This part stands a wire feeder upright on a robot's tray; 600 a year.

- Datum: the part's underside, and the feed motor's axis 65 mm above it.
- The motor bolts against the back. Its pilot is 20 mm across and 12 mm long, and passes through into the feeder's 10 mm plate on the front.
- Three M6 screws clamp plate and motor together, at (±29, -26) and (0, 39) from the axis.
- Two M6 threaded axle ends stand 1 mm out of the plate's back at (±31, 18.3).
- Everything here is at welding voltage, and the tray is not. The part stands on an insulating pad, 100 by 46 mm. Two M6 screws hold it, 32 mm either side of the axis and 26 mm in front of the motor's face, in insulating bushes with a 10 mm shank and a 22 mm flange.
- Load: 4 kg of feeder, shaken at up to 3 g.

A plain angle does this: an upright plate between motor and feeder, and a foot under the feeder's overhang. I laser-cut it from 4 mm S235 and bend it once.

Shaking puts 4 × 9.81 × 3 = 118 N at 65 mm height on the bend. Over a width of 92 mm that is about 31 MPa.

The foot measures 92 by 40 mm, so the insulating pad shows all round it. The 22 mm bush flanges lie flat between the bend and the front edge. Their holes are 10.4 mm, which keeps the steel off the screws.

The upright narrows to a 44 mm radius, centred 6 mm above the motor's axis, and ends 115 mm up, 11 mm beyond the top screw's centre. It has a 21 mm hole for the pilot, three of 6.6 mm for the screws, and two of 8 mm that clear the axle ends, so the feeder's plate lies flat.

The part in build123d (millimetres):

```python
"""Feeder angle.

The underside is z = 0 and the front faces -y. The motor's axis lies at x = -172, z = 65, and the motor's face at y = -24.
"""

import math
from collections import namedtuple
from build123d import *

LEAD = 0.5
PITCH = {3: 0.5, 4: 0.7, 5: 0.8, 6: 1, 8: 1.25, 10: 1.5, 12: 1.75, 16: 1.5, 18: 1}  # the last two are fine threads
CLEAR = {3: 3.4, 4: 4.5, 5: 5.5, 6: 6.6, 8: 9, 10: 11, 12: 13}
EDGE_BREAK = 0.3  # of cut edges that a hand meets
FEEDER_AT = (-172, 68)
FEED_MODULE = 1
FEED_PINION = 32
FEED_GEAR = 40
ROLL_SPAN = 62
PLATE_FACE, FEEDER_THICK, ANGLE_THICK, PAD_THICK = -38, 10, 4, 3
FEEDER_BOLTS = [(-29, -26), (29, -26), (0, 39)]
WAYS = {"+X": Vector(1, 0, 0), "-X": Vector(-1, 0, 0), "+Y": Vector(0, 1, 0), "-Y": Vector(0, -1, 0), "+Z": Vector(0, 0, 1), "-Z": Vector(0, 0, -1)}
DRILL_POINT = math.tan(math.radians(20))


def sign(out):
    return 1 if out[0] == "+" else -1


def point(out, level, spot=(0, 0)):
    k = "XYZ".index(out[1])
    return Vector(*spot[:k], level, *spot[k:])


def site(out, level, spot=(0, 0), turn=0):
    """A place on a face: z points out of it, and x lies at the angle turn among the spots."""
    return Location(Plane(point(out, level, spot), point(out, 0, polar(1, turn)), WAYS[out]))


def polar(r, angle, about=(0, 0)):
    return about[0] + r * math.cos(math.radians(angle)), about[1] + r * math.sin(math.radians(angle))


def grid(wide, high, about=(0, 0)):
    return [(about[0] + a * wide / 2, about[1] + b * high / 2) for a, b in ((1, 1), (-1, 1), (-1, -1), (1, -1))]


def tangents(circles):
    """The outward direction, in degrees, of the straight that leaves each circle."""
    pairs = zip(circles, circles[1:] + circles[:1])
    return [math.degrees(math.atan2(b[1] - a[1], b[0] - a[0]) - math.acos((a[2] - b[2]) / math.dist(a[:2], b[:2]))) for a, b in pairs if a != b]


def swung(spots, angle, about=(0, 0)):
    return [(*polar(s[1], angle + 90, polar(s[0], angle, about)), *s[2:]) for s in spots]


def outline(circles):
    """The sketch inside a string drawn round the circles."""
    normals = tangents(circles)
    with BuildSketch() as sketch:
        if not normals:
            with Locations(circles[0][:2]):
                Circle(circles[0][2])
        else:
            with BuildLine():
                for k, (u, v, r) in enumerate(circles):
                    come, go, following = normals[k - 1], normals[k], circles[(k + 1) % len(circles)]
                    arc = (go - come) % 360 if r > 0 else -((come - go) % 360)
                    if r:
                        ThreePointArc(*(polar(r, come + arc * f, (u, v)) for f in (0, 0.5, 1)))
                    Line(polar(r, go, (u, v)), polar(following[2], go, following[:2]))
            make_face()
    return sketch.sketch


def laid(circles, axis, level):
    plane = {"X": Plane.YZ.offset(level), "Y": Plane.XZ.offset(-level), "Z": Plane.XY.offset(level)}[axis]
    return (plane * outline(circles)).face()


def slab(circles, start, end, axis="Y"):
    with BuildPart() as part:
        extrude(laid(circles, axis, start), abs(end - start), WAYS["+" + axis] * math.copysign(1, end - start))
    return part.part


def turned(profile, place=Location()):
    """A body of revolution about z through the corners (radius, z), or (radius, z, chamfer)."""
    with BuildPart() as part:
        with BuildSketch(Plane(place * Location(Plane.XZ))):
            with BuildLine():
                Polyline(*chamfered(profile), close=True)
            make_face()
        revolve(axis=Axis.Z.located(place))
    return part.part


def chamfered(profile):
    corners = []
    for k, (r, z, *size) in enumerate(profile):
        for other in (profile[k - 1], profile[(k + 1) % len(profile)]) if size else (None,):
            f = size[0] / math.dist((r, z), other[:2]) if size else 0
            corners.append((r + f * (other[0] - r), z + f * (other[1] - z)) if size else (r, z))
    return corners


def sleeve(bore, d, start, end):
    return [(bore / 2, start), (d / 2, start), (d / 2, end), (bore / 2, end)]


def tap_drill(cut):
    """Diameter and depth of the hole under a thread."""
    return round(cut.d - PITCH[cut.d] + 0.01, 1), cut.depth + 2 * PITCH[cut.d]


def cutters(cuts):
    """The metal that the features take away."""
    solids = []
    for cut in cuts:
        r, way = cut.d / 2, sign(cut.out)
        if cut.kind in ("face", "pocket"):
            solids.append(slab(cut.spots, cut.level, cut.level + way * cut.depth * (1 if cut.kind == "face" else -1), cut.out[1]))
            continue
        if cut.kind == "back":
            solids.append(turned(sleeve(cut.d, 2 * cut.d, -cut.depth, 0), site(cut.out, cut.level)))
            continue
        wall = [(r, -cut.depth), (r, 0)]
        if cut.kind == "tap":
            core, deep = tap_drill(cut)
            wall = [(core / 2, -deep), (core / 2, -cut.depth), *wall]
        if cut.kind == "ream":
            wall = [(r - 0.1, -cut.depth - 1), (r - 0.1, -cut.depth), *wall]
        if cut.kind == "bore":
            wall = [(r, -cut.depth), (r, -LEAD), (r + LEAD, 0)]
        cone = wall[0][0] * DRILL_POINT * (cut.kind in ("drill", "ream", "tap"))
        tool = turned([(0, wall[0][1] - cone), *wall, (0, 0)])
        solids += [site(cut.out, cut.level, spot) * tool for spot in cut.spots]
    return solids


def machined(blank, cuts):
    with BuildPart() as part:
        add(blank)
        for cut in cuts:
            add(cutters([cut]), mode=Mode.SUBTRACT)
    return part.part


Sheet = namedtuple("Sheet", "thick base holes flanges cuts", defaults=((), ()))
Flange = namedtuple("Flange", "y side holes")


def round_holes(spots, d):
    return [[(*spot, d / 2)] for spot in spots]


def bend_span(sheet, flange):
    """Where a bend begins and ends along x, and the side of the base on which it lies."""
    ends = [u for u, v, r in flange.side if abs(v - 2 * sheet.thick) < 1e-6]
    return min(ends), max(ends), 1 if flange.y > max(v for _, v, _ in sheet.base) else -1


def edges_broken(leaf, normal, at_bend):
    """A flat part of a bent piece, its free edges broken on both sides."""
    with BuildPart() as part:
        add(leaf)
        chamfer([edge for edge in part.faces().filter_by(normal).edges() if not at_bend(edge.center())], EDGE_BREAK)
    return part.part


ANGLE_BACK = PLATE_FACE + FEEDER_THICK + ANGLE_THICK
ANGLE_SCREWS = [(FEEDER_AT[0] + x, -50) for x in (-32, 32)]
ROLL_UP = math.sqrt((FEED_MODULE * (FEED_PINION + FEED_GEAR) / 2) ** 2 - (ROLL_SPAN / 2) ** 2)
LOWER_ROLLS = [(way * ROLL_SPAN / 2, ROLL_UP) for way in (-1, 1)]
FEEDER_UP = (FEEDER_AT[0], FEEDER_AT[1] - PAD_THICK)
BUSH_SHANK = (10, 6.5)
FEEDER_ANGLE = Sheet(
    ANGLE_THICK, [(*spot, 0) for spot in grid(92, 32, (FEEDER_AT[0], ANGLE_BACK - 2 * ANGLE_THICK - 16))], round_holes(ANGLE_SCREWS, BUSH_SHANK[0] + 0.4),
    [Flange(ANGLE_BACK, [(FEEDER_AT[0] - 46, 2 * ANGLE_THICK, 0), (FEEDER_AT[0] + 46, 2 * ANGLE_THICK, 0), (FEEDER_UP[0], FEEDER_UP[1] + 6, 44)],
            round_holes(swung(FEEDER_BOLTS, 0, FEEDER_UP), CLEAR[6]) + round_holes(swung(LOWER_ROLLS, 0, FEEDER_UP), 8) + round_holes([FEEDER_UP], 21))])
sheet = FEEDER_ANGLE
brushed = False

t = sheet.thick
with BuildPart() as part:
    base = slab(sheet.base, 0, t, "Z")
    add(edges_broken(base, Axis.Z, lambda spot: any(abs(spot.Y - flange.y) < 3 * t for flange in sheet.flanges)) if brushed else base)
    for hole in sheet.holes:
        add(slab(hole, 0, t, "Z"), mode=Mode.SUBTRACT)
    for flange in sheet.flanges:
        start, end, way = bend_span(sheet, flange)
        with BuildSketch(Plane.YZ.offset(start)):
            with Locations((flange.y - way * 2 * t, 2 * t)):
                Circle(2 * t)
                Circle(t, mode=Mode.SUBTRACT)
                Rectangle(2 * t, 2 * t, align=(Align.MIN if way > 0 else Align.MAX, Align.MAX), mode=Mode.INTERSECT)
        extrude(amount=end - start)
        wall = slab(flange.side, flange.y, flange.y - way * t)
        add(edges_broken(wall, Axis.Y, lambda spot: spot.Z < 3 * t) if brushed else wall)
        for hole in flange.holes:
            add(slab(hole, flange.y, flange.y - way * t), mode=Mode.SUBTRACT)

result = machined(part.part, sheet.cuts)
```
